Three spacers hold a plastic propeller guard below the metal main plate of a small drone.
- Distance from the guard's top face to the plate's underside: 11 mm.
- From above, an M2 screw reaches up to 3.5 mm into the spacer. From below, another reaches 3.6 mm into it, through the guard.
- The guard's seat is polycarbonate, 5.8 mm across, with a 2.2 mm hole. Each screw pulls with about 200 N.
- At one of the three places an antenna mount surrounds the upper 3.5 mm, with a hole of 3.8 mm.
- Worst blow: 60 N sideways, possibly all through one spacer.
- 6,000 a year; weight matters.

A round part with a thread at each end is bar work, so I turn it from aluminium 6061-T6, tap it M2 right through and anodise it black.

The shank is 3.5 mm across, which slips through the antenna mount's 3.8 mm hole. In bending, with the bore taken off, it has 3.8 mm³. If one post took all 60 N as a plain cantilever of 11 mm, that would be 660 / 3.8 = 175 MPa, below the yield of about 276 MPa.

The plastic needs more care. A plain chamfered end would touch it on under 4 mm², and 200 N would press with over 50 MPa. I therefore leave a foot 5.5 mm across and 0.8 mm thick, which bears on about 17 mm² at 12 MPa. It stays inside the 5.8 mm seat. Chamfers of 0.2 mm break the end edges.

The part in FreeCAD (millimetres):

```python
"""Guard post."""

import FreeCAD as App
import Part
from FreeCAD import Vector

M2 = 2
POST_D = 3.5
POST_H = 11
POST_CHAMFER = 0.2
POST_FOOT_D, POST_FOOT_H = 5.5, 0.8  # spreads the screw's pull over the guard's plastic

shank = Part.makeCylinder(POST_D / 2, POST_H)
top = [e for e in shank.Edges if e.CenterOfMass.z > POST_H - 0.01]
shank = shank.makeChamfer(POST_CHAMFER, top)

foot = Part.makeCylinder(POST_FOOT_D / 2, POST_FOOT_H)
bottom = [e for e in foot.Edges if e.CenterOfMass.z < 0.01]
foot = foot.makeChamfer(POST_CHAMFER, bottom)

# tapped M2 right through
hole = Part.makeCylinder(M2 / 2, POST_H + 2, Vector(0, 0, -1))
spacer = foot.fuse(shank).removeSplitter().cut(hole)

result = spacer
Part.show(result)
```
